Loose leads of 2.5 to 4 mm hang above an open gear pair in a crawler's box, and this guard keeps them out; it goes in from above, after the gears and before a second motor, and 24 are needed a year. With x from the wheel axle toward the box's middle, h above the floor's ribs and s outward from the centre plane, a 58 mm gear turns at x 0, h 26 (s 45 to 55), a 36 mm pinion at x 44.6, h 19.7 (s 45 to 56) with a 16 mm hub that runs out to s 69, a fixed 35 mm flange lies behind the pinion at s 39 to 42, and a 36 mm axle housing starts at s 56. The second motor, 30 mm across, later crosses at x 34, h 55.5, and an M4 screw at x -10, s 35, which also holds an electronic unit's 3 mm tab, is free for use.

It carries no load, but has to fit closely round two gears, a housing and the second motor. Powder-printed nylon makes that shape without tooling, and a lead that presses on it is not cut.

The hood follows both gears with 1.5 mm of room and 1.8 mm walls, from s 40 to 59. It is open below, and the cut-outs for housing, hub and flange run straight down, so it drops over parts already bolted in. Round the upper half of the 36 mm housing the gap is only 0.3 mm, too small for a lead. Below the middles of housing and hub, at h 26 and 19.7, the cut-outs stand open down to the lower edge, and a lead that sags there can reach the teeth. So before the crawler runs, the leads beside the hood have to be tied so that none can get below h 30 between x -20 and 56. Leads that must run lower, to the box's walls, go down outside that stretch. Where the second motor will cross, a 31 mm slot opens upward instead, so that motor can be lowered in afterwards.

One foot, 9 mm wide and 3 mm thick, lies on the electronic unit's tab under the M4 screw that is there anyway. The lower edge stays 4 mm above the ribs.

The part in OpenSCAD (millimetres):

```openscad
// Low gear guard, drawn in the crawler's own frame: X is 115 - x, Y is -s and Z is h + 27.

$fn = 96;
eps = 0.01;

WALL_Z = -3;  // the tank wall that the tyres run on
CLEAR_M4 = 4.5;
RIM = 120;
RIB = 27;
RIB_Y = 35;
AXLE_X = 115;
TYRE_D = 112;
AXLE_Z = WALL_Z + TYRE_D / 2;
BARREL_D = 36;
MODULE = 1;
GEAR_TEETH = 56;
PINION_TEETH = 34;
PINION_HUB_D = 16;
CARRIER_D = 35;
CENTRES = MODULE * (GEAR_TEETH + PINION_TEETH) / 2;
LOW = -8;  // where a motor lies, seen from its axle
HIGH = 41;
MOTOR_D = 30;
GUARD_Y = [40, 59];  // a gear guard's outer faces
GUARD_Z = 31;        // its lower edge
GUARD_T = 1.8;       // its wall
GUARD_GAP = 1.5;     // its room round the teeth
GUARD_FOOT = 9;      // its foot lies under a screw of the motor drive
GUARD_FOOT_T = 3;
DRIVE_X = 125;
DRIVE_TAB = 3;

inner = GUARD_Y[0];
outer = GUARD_Y[1];
axle = [AXLE_X, AXLE_Z];
pinion = motor_place(LOW);
other = motor_place(HIGH);
seat = RIB + DRIVE_TAB;

// A wheel motor's axis, in X and Z.
function motor_place(lift) = axle + CENTRES * [-cos(lift), sin(lift)];

// A slot that runs from a point straight up, or down if its reach is negative.
module upright_slot(at, width, reach) {
    hull()
        for (z = [0, reach])
            translate([at[0], at[1] + z])
                circle(d = width);
}

// Extrudes an XZ profile between two distances from the middle, on the -Y side.
module across(y0, y1) {
    translate([0, -y0, 0])
        rotate([90, 0, 0])
            linear_extrude(y1 - y0)
                children();
}

// The outline of the gear pair, with room round the teeth.
module gear_pair(room) {
    upright_slot(axle, MODULE * (GEAR_TEETH + 2) + 2 * room, -RIM);
    upright_slot(pinion, MODULE * (PINION_TEETH + 2) + 2 * room, -RIM);
}

module hood() {
    difference() {
        across(inner, outer)
            intersection() {
                gear_pair(GUARD_GAP + GUARD_T);
                translate([0, GUARD_Z])
                    square([2 * AXLE_X, RIM]);
            }
        across(inner + GUARD_T, outer - GUARD_T)
            gear_pair(GUARD_GAP);

        // room for the axle housing and the pinion's hub
        across(outer - GUARD_T - eps, outer + eps) {
            upright_slot(axle, BARREL_D + 0.6, -RIM);
            upright_slot(pinion, PINION_HUB_D + 2 * GUARD_GAP, -RIM);
        }
        // the fixed flange behind it
        across(inner - eps, inner + GUARD_T + eps)
            upright_slot(pinion, CARRIER_D + 1, -RIM);
        // and the second motor
        across(inner - eps, outer + eps)
            upright_slot(other, MOTOR_D + 1, RIM);
    }
}

module foot() {
    difference() {
        translate([DRIVE_X - GUARD_FOOT / 2, -(inner + GUARD_T), seat])
            cube([GUARD_FOOT, inner + GUARD_T - RIB_Y + GUARD_FOOT / 2, GUARD_FOOT_T]);
        translate([DRIVE_X, -RIB_Y, seat - eps])
            cylinder(d = CLEAR_M4, h = GUARD_FOOT_T + 2 * eps);
    }
}

// A hood that keeps the leads out of a gear pair.
union() {
    hood();
    foot();
}
```
